A mower's cutting deck hangs on swinging links at both sides, and one lifter in the middle sets its height. This piece ties the left and right upper links together and passes the lift to both. The links' inner faces are 196.8 mm apart; each link is 9.2 mm thick there, with a 5.5 mm hole on the common axis, 72 mm from its chassis pivot and 43 mm from the deck's. At mid-length the lifter holds the piece between two flat jaws, which will be made 0.2 mm wider than it is, and it slides about 4 mm fore and aft between them. The deck weighs about 2.6 kg, which puts 41 N on the middle and three times that in jolts. Wet grass flies about. One per mower, so 50,000 a year.

Both sides of the deck must rise together, so stiffness counts and the shape can stay plain. I use a round bar of C45, 10 mm thick and 196.8 long, sawn from bright stock: the drawn surface is already smooth enough to slide in the jaws, so nothing is turned. Zinc plating keeps it from rusting.

In a jolt the middle carries about 125 N. That bends it with 125 × 197 / 4 = 6.2 N m, or 63 MPa on 98 mm³, and it gives about 0.2 mm. A load in the middle lowers both links alike, so they stay level.

Both ends are drilled 16 mm deep and tapped M5 for 13 mm. An M5 × 20 screw through the 9.2 mm link reaches 10.8 mm in and draws the link hard against the bar's end. Clamped like this, links and bar swing as one frame.

The model, in FreeCAD:

```python
"""Cross rod."""

import FreeCAD as App
import Part
from FreeCAD import Vector

PAD_X = 98                                            # from the mower's middle to the chassis face at which each link pivots


def rod(d, z0, z1):
    return Part.makeCylinder(d / 2, abs(z1 - z0), Vector(0, 0, z0), Vector(0, 0, z1 - z0))


ROD_HALF = PAD_X + 0.4


def make_cross_rod():
    bar = Part.makeCylinder(5, 2 * ROD_HALF, Vector(0, 0, -ROD_HALF))
    for way in (-1, 1):
        bar = bar.cut(rod(4.2, way * ROD_HALF, way * (ROD_HALF - 16)))
        bar = bar.cut(rod(5, way * ROD_HALF, way * (ROD_HALF - 13)))
    return bar.removeSplitter()


result = make_cross_rod()
Part.show(result)
```
